Hydraulic quick couplers stand on each side of a tracked mower's nose and need a support. Heights are from the ground, and distances outboard are from the outer face of the lift cheek, an upright steel plate that is free for attachment between 235 and 330 mm.

The couplers point fore and aft. Their centres are 38 mm outboard, at heights of 385, 445 and 505 mm. Each has a threaded shank of 20 mm and a shoulder of 34 mm. One side of the machine uses all three places, the other the upper two. Someone plugging in a hose pushes with 300 N along the driving direction.

The track's inner edge comes to 70 mm outboard. Above 520 mm the hood's side stands 15 mm outboard. Expect mud and oil. Yearly need: 400.

The couplers need a flat face across the driving direction, so this is a plate on edge, laser-cut from 8 mm S355 and welded to the cheek along 69 mm. All three holes are cut in every piece; one spare hole costs less than a second part.

The holes are 20.5 mm. The plate reaches at least 20 mm to each side of their centres, so the 34 mm shoulders sit fully on it. It ends 60 mm outboard, which leaves 10 mm to the track. Above the weld the inner edge steps out to 14 mm and leans to 18 mm at the top, which clears the hood.

A push on the top coupler bends the plate most at the lowest hole: 300 N x 120 mm on the 23 mm of width left there gives about 145 MPa. S355 bears that without a rib.

The model, in build123d:

```python
"""Coupler post. x counts from the mower's middle, so the lift cheek's outer face lies at x = 300; z is the height above the ground."""

import math
from build123d import *

def front_view(y):
    """Sketch plane with x and z as its axes; it extrudes toward -y."""
    return Plane.XZ.offset(-y)


def eased(corners, radii, closed=True):
    """A wire of straights with an arc of the given radius at each corner."""
    stops, edges = [], []
    for a, b, c, r in zip(corners[-1:] + corners, corners, corners[1:] + corners[:1], radii):
        back, on = (a - b).normalized(), (c - b).normalized()
        half = math.radians(back.get_angle(on)) / 2
        reach = r / math.tan(half) if r else 0
        stops.append((b + back * reach, b + on * reach))
        if r:
            edges.append(Edge.make_three_point_arc(stops[-1][0], b + (back + on).normalized() * (r / math.sin(half) - r), stops[-1][1]))
    edges += [Edge.make_line(p[1], q[0]) for p, q in zip(stops, stops[1:] + stops[:closed]) if (p[1] - q[0]).length > 1e-6]
    return Wire(edges)


def outline(points, radius=0):
    """A face from corners (u, v) or (u, v, radius)."""
    face = Face(eased([Vector(p[:2]) for p in points], [p[2] if len(p) > 2 else radius for p in points]))
    return face if face.normal_at().Z > 0 else -face


def discs(diameter, *centres):
    return [Face(Wire.make_circle(diameter / 2, Plane((u, v, 0)))) for u, v in centres]


def pad(plane, depth, faces, holes=(), mode=Mode.ADD, taper=0):
    """Sketches the faces less the holes on the plane, and extrudes them into the piece that is being built."""
    with BuildSketch(plane) as sketch:
        add(faces)
        if holes:
            add(holes, mode=Mode.SUBTRACT)
    return extrude(sketch.sketch, amount=depth, dir=plane.z_dir, taper=taper, mode=mode)


def flat_piece(plane, thickness, face, holes=()):
    with BuildPart() as piece:
        pad(plane, thickness, face, holes)
    return piece.part


RAIL_X = 260
RAIL_WIDE = 60
RAIL_OUT = RAIL_X + RAIL_WIDE / 2
CHEEK_T = 10
CHEEK_OUT = RAIL_OUT + CHEEK_T
POST_T = 8
COUPLER_X = 338
COUPLER_ZS = (505, 445, 385)

x, top = COUPLER_X, COUPLER_ZS[0] + 26
face = outline([(CHEEK_OUT, 236), (x + 20, 236, 8), (x + 22, top, 18), (x - 20, top, 18), (x - 24, 320, 20), (CHEEK_OUT, 305)])

result = flat_piece(front_view(POST_T / 2), POST_T, face, discs(20.5, *((x, z) for z in COUPLER_ZS)))
```
